A robotic little finger spreads sideways by 17.2°. A sliding nut pushes a post, and this arm passes the push to the finger's bracket. Datum: spread pivot, x sideways, z up toward the fingertip; mm.
- The bracket's flat is 11 wide and ends at z -11.4. On it stands a boss 5.4 wide and 2 high, with a round lower end centred on the pivot; it runs up to the bracket's body at z 4.5.
- M2 threads in the flat at (±3,-9).
- The post, 4 across, stands on the front face at (0,-23) and is held by an M2 screw.
- Torque: 0.53 N m continuous, 0.69 at the motor's current limit.
- One to a hand, 600 a year.

The most the post pushes is 0.69 N m / 23 mm = 30 N, a small load for a flat arm. I cut it by laser from 2 mm stainless 304, as thick as the boss is high, then drill it and blacken it.

An open slot 5.5 mm wide with a round end fits over the 5.4 mm boss. The boss therefore takes the turning load, and two countersunk M2 screws mainly hold the arm down. The top edge stops at z 4.3, 0.2 mm short of the bracket's body.

The arm is 10.6 mm wide beside the slot and just below the screws. From there it tapers to 6.4 mm at its lower end, just past the post. Where the taper begins, the stress is 30 N × 11 mm / 37.5 mm³ = 8.8 MPa, so thickness follows from the boss rather than from strength.

The part in build123d (millimetres):

```python
"""Little lever. Here the spread pivot is at (0, -16), y runs up toward the fingertip, and the front face, which lies on the bracket, is at z = 2."""

import math
from functools import cache
from types import SimpleNamespace as Sizes
from build123d import *

SINK_D, LEVER_SINK = 6.9, 4.7  # countersinks for ISO 10642 M3 and M2
CLEAR = {1.6: 1.8, 2: 2.2, 3: 3.4}
SPREAD_DROP = 16
LEVER_T = 2
LEVER_SCREWS = [(-3, -25), (3, -25)]
PIVOT_BOSS = 5.5
SPREADS = {"index": Sizes(way=1, travel=10.7, posed=0, speed=84.62, lever=18, crook=0), "ring": Sizes(way=-1, travel=11.7, posed=1.5, speed=44.17, lever=38, crook=-8),
           "little": Sizes(way=-1, travel=17.2, posed=0, speed=64.93, lever=23, crook=0)}


def outline(*corners):
    """A face through corners (u, v), or (u, v, radius) where they are rounded."""
    points, stops, edges = [Vector(*c[:2]) for c in corners], [], []
    for k, corner in enumerate(corners):
        here = points[k]
        if len(corner) == 2:
            stops.append((here,))
            continue
        back, on = (points[k - 1] - here).normalized(), (points[(k + 1) % len(points)] - here).normalized()
        half, radius = math.radians(back.get_angle(on)) / 2, corner[2]
        reach = radius / math.tan(half)
        stops.append((here + back * reach, here + (back + on).normalized() * (radius / math.sin(half) - radius), here + on * reach))
    for stop, following in zip(stops, stops[1:] + stops[:1]):
        edges += [Edge.make_three_point_arc(*stop)] if len(stop) == 3 else []
        if (following[0] - stop[-1]).length > 1e-6:
            edges.append(Edge.make_line(stop[-1], following[0]))
    return Face(Wire(edges))


def disc(at, radius):
    return Face(Wire.make_circle(radius, Plane((*at, 0))))


def along(axis, face, a=-99, b=99):
    """A sketch extruded from a to b. Its (u, v) are (y, z) along x, (x, z) along y and (x, y) along z."""
    a, b = sorted((a, b))
    plane = {"x": Plane.YZ.offset(a), "y": Plane.XZ.offset(-b), "z": Plane.XY.offset(a)}[axis]
    return Solid.extrude(plane * face, plane.z_dir * (b - a))


def rod(axis, at, d, a=-99, b=99):
    return along(axis, disc(at, d / 2), a, b)


def spun(*corners):
    """A profile of (radius, z) revolved about z."""
    return Solid.revolve(Plane.XZ * outline(*corners), 360, Axis.Z)


def join(*solids):
    add(list(solids))


def cut(*solids):
    add(list(solids), mode=Mode.SUBTRACT)


def countersunk(at, z, way, sink=SINK_D, clear=CLEAR[3]):
    """Hole for an ISO 10642 screw whose head lies 0.1 under the face at z."""
    return Pos(*at, z) * spun((0, 0), (sink / 2, 0), (clear / 2, way * (sink - clear) / 2), (clear / 2, way * 9), (0, way * 9))


def pivot_boss(width, top):
    half, low = width / 2, -SPREAD_DROP - width / 2
    return outline((-half, top), (-half, low, half), (half, low, half), (half, top))


def lever(name):
    (x, z), knee = (SPREADS[name].crook, -SPREAD_DROP - SPREADS[name].lever), LEVER_SCREWS[0][1] - 3
    heel = [(-3.2, z + 3.2, 2), (x - 3.2, z + 3.2, 2)] if x else []
    with BuildPart() as arm:
        join(along("z", outline((-5.3, -11.7, 1), (-5.3, knee, 3), *heel, (x - 3.2, z - 3.2, 2), (3.2, z - 3.2, 2 - x), (5.3, knee, 3), (5.3, -11.7, 1)), 0, LEVER_T))
        cut(along("z", pivot_boss(PIVOT_BOSS, 0)), rod("z", (x, z), 2), *[countersunk(at, 0, 1, LEVER_SINK, CLEAR[2]) for at in LEVER_SCREWS])
    return arm.part


@cache
def make_little_lever():
    return lever("little")


result = make_little_lever()
```
